A robot's camera looks out through a small glass in its face. This frame holds the glass and finishes the opening. Depths in millimetres behind the face.
- Opening: 17 x 13 at the face, corner radius 1.3. All four sides lean in by 16° toward the back; the wall is 1.3 thick.
- Glass: 14.9 x 11.1 x 0.55, to lie slightly below the face so that it doesn't scratch.
- Camera: looking straight out through the glass, its front sits 1.4 deep at the middle. From there it tilts 30° up and 35° down, about an axis 5.2 behind its front; 155° view across.
- The frame must not reflect light into the lens.
- Sun, dew and dust.
- 30,000 a year.

The wide lens leaves little room for a frame. Measured from the lens's front, the outermost ray crosses the face 1.4 x tan 77.5° = 6.3 mm from the middle, so the frame has to be thin and shallow.

That holds for a camera looking straight out. As it tilts, its front draws back from the glass, and toward the ends the frame crops the picture. At 35° down the outermost ray reaches the glass's ledge, 0.7 mm deep, (5.9 / cos 35° - 5.2) x tan 77.5° = 9.0 mm from the middle, but the window ends at 7.1 mm. No frame in a 17 mm opening can clear that. For the whole view the tilt must stay within 22° of straight out. There the ray reaches the back of the glass (5.9 / cos 22° - 5.2) x tan 77.5° = 5.2 mm from the middle. The glass bends it forward, to about 41° from square, so it gains only 0.55 x tan 41° = 0.5 mm inside, and 0.15 / cos 22° x tan 77.5° = 0.7 mm from there to the face. That makes 6.4 mm; the recess ends at 7.5 mm, which leaves 1 mm for the half width of the lens's own front glass. The brief sets both the opening and the tilt, so no cure lies within it, and the lead engineer must choose. Either the tilt stops at 22°, which gives up 8° upward and 13° downward, or it stays and the pictures taken beyond 22° are trimmed, which gives up some of their width and height. The frame is the same for both.

It is injection moulded in black PA6, which flows well enough to fill a rim at most 1.2 mm wide. The gate is on the back, in the middle of the lower edge, out of sight and clear of the camera and its tilt motor. Smooth black plastic still shines at a low angle, so the mould is spark-eroded to a fine matt finish round the window and the recess, walls included. These walls lean in by 1° toward the back, or the rough steel would scrape them as the frame leaves the mould.

The outside repeats the opening's 16 degree taper, so the frame wedges itself central and can't fall through. A bead of glue round the seam at the back keeps it from coming out, and keeps out dew and dust. It is 1.3 mm deep, as thick as the wall, and the tilting lens moves within its open middle.

A recess of 15 x 11.2 mm, 0.7 mm deep, takes the glass and sets it 0.15 mm below the face. Behind it, a 14.2 x 10.5 mm window leaves a ledge of about 0.4 mm all round for the glue. The matt finish, the gate and the bead of glue have no shape in the model below; a note in it names them.

CAD program (CadQuery, mm):

```python
"""Camera bezel."""

import cadquery as cq

DRAFT = 1  # degrees, on mouldings
TILT_ANGLE = 15
HEAD_WALL = 1.7
WINDOW = (17, 13)
NOSE_WALL = 1.3


def prism(width, height, corner, depth, slope):
    """The rounded rectangle at z = 0, carried down by the depth, its sides leaning in by the slope."""
    shape = cq.Sketch().rect(width, height).vertices().fillet(corner)
    return cq.Workplane("XY").placeSketch(shape).extrude(-depth, taper=slope)


def window_frustum(depth):
    return prism(WINDOW[0], WINDOW[1], 1.3, depth, TILT_ANGLE + DRAFT)


GLASS, APERTURE = (15, 11.2, 0.7), (14.2, 10.5)


def make_camera_bezel():
    """Black PA6, matt from the mould round the window and the recess; gated on the back, in the middle of the lower edge, and glued in round the seam there."""
    return (
        window_frustum(NOSE_WALL)
        .cut(prism(GLASS[0], GLASS[1], 0.8, GLASS[2], DRAFT))  # matt walls need the draft
        .cut(prism(APERTURE[0], APERTURE[1], 1, HEAD_WALL + 1, DRAFT))
    )


result = make_camera_bezel()
```
